Closes the top of a punch press base beside the frame, where a guide rail begins. One lies on each side. x is measured from the machine's middle, y from the frame's near end, z from the floor.
- Top face level with the covers around it, at z 930.
- Neighbours: frame wall at x 400; side panel's edge at x 640; end cover's edge at y −3; table plate from y 442.
- Two lugs carry it at z 928. They span x 400 to 450, from y −78 to 60 and from 289 to 427, and are tapped M6 at x 425, y 31 and 398.
- The rail starts at y 140, with its top at z 919.
- A guide block on the rail, x 520 to 590, rises through this level and comes as near as y 279.
- Nobody stands on it.
- 120 a year, left and right alike if possible.

The guide block needs an open lane, and everything else should be shut. That gives an L: a wide part across the rail's start, up to y 153, and a narrow strip along the frame, up to y 440. The strip's edge at x 490 stays 30 mm clear of the block.

It is flat 2 mm DC01, laser-cut and powder-coated. The rail's top lies 9 mm below it, so it needs no bend to clear the rail. Without bends it can also be turned over, which makes the same piece fit the other side.

The wide part hangs 189 mm beyond its lug. It carries only itself there, about 4.5 N. Even if just the 60 mm that lie on the lug resist, it sags W·L³/8EI = 4.5·189³/(8·210,000·40) = 0.5 mm.

The outline keeps 1 mm from the frame and from the side panel. Two 6.6 mm holes take the screws. There is also an 11 mm hole at x 525, y 92.

The part in FreeCAD (millimetres):

```python
"""Rail cover."""

import math
import FreeCAD as App
import Part
from FreeCAD import Vector


def middle(ends):
    return sum(ends) / 2


def barrel(d, z, at):
    """A cylinder between two heights on the z of each place."""
    return [Part.makeCylinder(d / 2, z[1] - z[0], place + Vector(0, 0, z[0])) for place in at]


CLEARANCE = {4: 4.5, 5: 5.5, 6: 6.6, 8: 9, 10: 11, 12: 13.5, 16: 17.5, 24: 26}
SKIN = 2
FRAME_HALF = 400
LUG_X = (FRAME_HALF, 450)
LUG_Y = (-78, 289)
BASE_TOP = 930
RAIL_SLOT_X, RAIL_SLOT_Y, RAIL_COVER_END = (490, 640), 153, 440
RAIL_COVER_HOLE = Vector(525, 92, BASE_TOP)
RAIL_COVER_SCREW_D, RAIL_COVER_SCREW_LENGTH = 6, 12
RAIL_COVER_SCREWS = [Vector(middle(LUG_X), y + 109, BASE_TOP) for y in LUG_Y]

inner, outer = FRAME_HALF + 1, RAIL_SLOT_X[1] - 1
bottom = BASE_TOP - SKIN
corner_x, corner_y, radius = RAIL_SLOT_X[0], RAIL_SLOT_Y, 4

# L-shaped outline with a rounded inside corner
arc_start = Vector(corner_x + radius, corner_y, bottom)
arc_end = Vector(corner_x, corner_y + radius, bottom)
inset = radius * (1 - math.sqrt(0.5))
arc_middle = Vector(corner_x + inset, corner_y + inset, bottom)

before = Part.makePolygon([
    Vector(corner_x, RAIL_COVER_END, bottom),
    Vector(inner, RAIL_COVER_END, bottom),
    Vector(inner, 0, bottom),
    Vector(outer, 0, bottom),
    Vector(outer, corner_y, bottom),
    arc_start,
])
arc = Part.Arc(arc_start, arc_middle, arc_end).toShape()
after = Part.LineSegment(arc_end, Vector(corner_x, RAIL_COVER_END, bottom)).toShape()
profile = Part.Wire(before.Edges + [arc, after])
cover = Part.Face(profile).extrude(Vector(0, 0, SKIN))

holes = barrel(11, (-SKIN, 0), [RAIL_COVER_HOLE])
holes += barrel(CLEARANCE[RAIL_COVER_SCREW_D], (-RAIL_COVER_SCREW_LENGTH, 0), RAIL_COVER_SCREWS)

result = cover.cut(holes)
Part.show(result)
```
